- Closes the side of a small horizontal coil that faces its twin, 33 mm away.
- Datum: the coil's axis.
- The winding is a ring from radius 51.8 to 60. It lies on eight 6 mm pins, tapped M3, on radius 48.5, every 45° from the x axis. Two more pins stand outside it at (±64, 0).
- Posts to the other coil, 6 mm across, take M3 screws at (±75.5, ±26.5).
- A camera and the user look through the middle, so the opening should be as large as possible.
- At x = ±28 to ±31 the flange lies in openings of neighbouring plates, 112 wide in y.
- Load: 5 N, through the posts.
- Non-magnetic; 20 a year.

A flat, clear, non-magnetic plate with fourteen screw holes suits 3 mm acrylic cut by laser.

The round part has radius 62, so it covers the winding by 2 mm. At x = 28 it is still 110.6 wide, and passes the 112 opening with 0.7 mm a side. That is why it isn't larger.

Two tabs carry the outer pins and the posts. They reach x = ±84 and are 62 wide, which leaves about 3 mm of plate between each post's hole and the tab's long edge. The 5 N load is nothing to them.

The opening is 87 mm across, leaving 3.3 mm inside the pin holes. All holes are 3.4, so one screw size serves.

The part in CadQuery (millimetres):

```python
"""Inner flange. The plain one, toward the centre."""

from math import cos, radians, sin
import cadquery as cq

SHEET = 3
SCREW_HOLE = 3.4
INNER_PINS, INNER_PIN_R = 8, 48.5
INNER_FLANGE_R, INNER_BORE_R = 62, 43.5
INNER_TAB, INNER_TAB_W, INNER_TAB_R = 84, 62, 3
INNER_KEEPER_R, INNER_TIE = 64, (75.5, 26.5)


def circle_of(radius, count):
    return [polar(radius, k * 360 / count) for k in range(count)]


def corners(x, y):
    return [(x, y), (-x, y), (-x, -y), (x, -y)]


def polar(radius, angle):
    return (radius * cos(radians(angle)), radius * sin(radians(angle)))


INNER_PIN_PLACES = circle_of(INNER_PIN_R, INNER_PINS) + [(INNER_KEEPER_R, 0), (-INNER_KEEPER_R, 0)]


def inner_blank():
    tabs = (
        cq.Workplane("XY")
        .box(2 * INNER_TAB, INNER_TAB_W, SHEET, centered=(True, True, False))
        .edges("|Z")
        .fillet(INNER_TAB_R)
    )
    return (
        cq.Workplane("XY")
        .circle(INNER_FLANGE_R)
        .extrude(SHEET)
        .union(tabs)
        .faces(">Z")
        .workplane(origin=(0, 0, 0))
        .pushPoints(INNER_PIN_PLACES + corners(*INNER_TIE))
        .hole(SCREW_HOLE)
    )


flange = (
    inner_blank()
    .faces(">Z")
    .workplane(origin=(0, 0, 0))
    .hole(2 * INNER_BORE_R)
)

result = flange
```
